- Moving part of a relief valve on a vacuum vessel. It lies level, must start to open below 30 kPa gauge, and closes by itself.
- Heights are from the seat, a flat ring from 9 to 18.6 mm diameter.
- O-ring: 10 x 2 mm, sealing on a 12 mm circle. It must not be pulled out when the valve opens.
- Shroud: a separate ring, 16.8 mm outside, from 0 to 4 mm. It forms the O-ring groove's outer wall; its bore is 15 mm from 1.6 mm upward.
- Spring: 9 mm outside, 0.6 mm wire, 0.27 N/mm. It spans 5 to 19 mm and presses with 2.4 N.
- Cap: 19 mm bore, roof at 19 mm, with a 5 mm guide hole from there to 25 mm.
- Lift: 3 mm, then a firm stop.
- Melt water, nitrogen at up to 70 °C. 300 a year.

On the 12 mm sealing circle, 2.4 N gives way at 2.4 / 113 mm² = 21 kPa. At full lift the spring has 3.21 N, which is 28 kPa.

The O-ring sits in a dovetail. Cut in one piece, that would need a delicate undercutting tool. Here the poppet carries only the inner wall, a cone that narrows from 10.3 to 9 mm over 1.6 mm. The O-ring stretches over its lip, then the shroud goes on. The shroud's seat is 15.04 mm, a press fit in the 15 mm bore, and a 16.8 mm collar stops it.

Behind the collar a 7 mm core keeps the spring central with 0.4 mm all round. It ends at 16 mm, so it meets the cap's roof after 3 mm of lift.

The 4.85 mm stem has 0.15 mm of play in its guide and fills it even when shut.

All of this is round, so it is turned from 6061 bar. It weighs about 4 g, so its weight hardly rubs in the level guide.

The model, in build123d:

```python
"""Poppet."""

from build123d import *

TIGHT = 0.02  # interference of the shroud's press fit, on the radius
RELIEF_L = 38
RELIEF_SEAT = 13
RELIEF_ROOF = 32
RELIEF_LIFT = 3
POPPET_D, POPPET_BACK, POPPET_STEM, SHROUD_L = 16.8, 5, 5, 4
DOVETAIL_D, DOVETAIL_MOUTH, DOVETAIL_FLOOR, DOVETAIL_DEPTH = 12, 1.7, 3, 1.6  # between poppet and shroud; it traps the O-ring
UP = (Align.CENTER, Align.CENTER, Align.MIN)


def boss(d, low, high, mode=Mode.ADD):
    with Locations((0, 0, low)):
        Cylinder(d / 2, high - low, align=UP, mode=mode)


def rim(body, d, z):
    return [e for e in body.edges().filter_by(GeomType.CIRCLE)
            if abs(e.radius - d / 2) < 0.01 and (e.arc_center - Vector(0, 0, z)).length < 0.01]


def ease(body, size, *rims):
    """Chamfers the rims (diameter, z)."""
    chamfer([e for d, z in rims for e in rim(body, d, z)], size)


with BuildPart() as poppet:
    Cone((DOVETAIL_D - DOVETAIL_MOUTH) / 2, (DOVETAIL_D - DOVETAIL_FLOOR) / 2, DOVETAIL_DEPTH, align=UP)
    boss(DOVETAIL_D + DOVETAIL_FLOOR + 2 * TIGHT, DOVETAIL_DEPTH, SHROUD_L)
    fillet(rim(poppet, DOVETAIL_D - DOVETAIL_FLOOR, DOVETAIL_DEPTH), 0.2)
    boss(POPPET_D, SHROUD_L, POPPET_BACK)
    boss(7, POPPET_BACK, RELIEF_ROOF - RELIEF_SEAT - RELIEF_LIFT)
    boss(POPPET_STEM - 0.15, POPPET_BACK, RELIEF_L - RELIEF_SEAT)
    ease(poppet, 0.5, (POPPET_STEM - 0.15, RELIEF_L - RELIEF_SEAT))

result = poppet.part
```
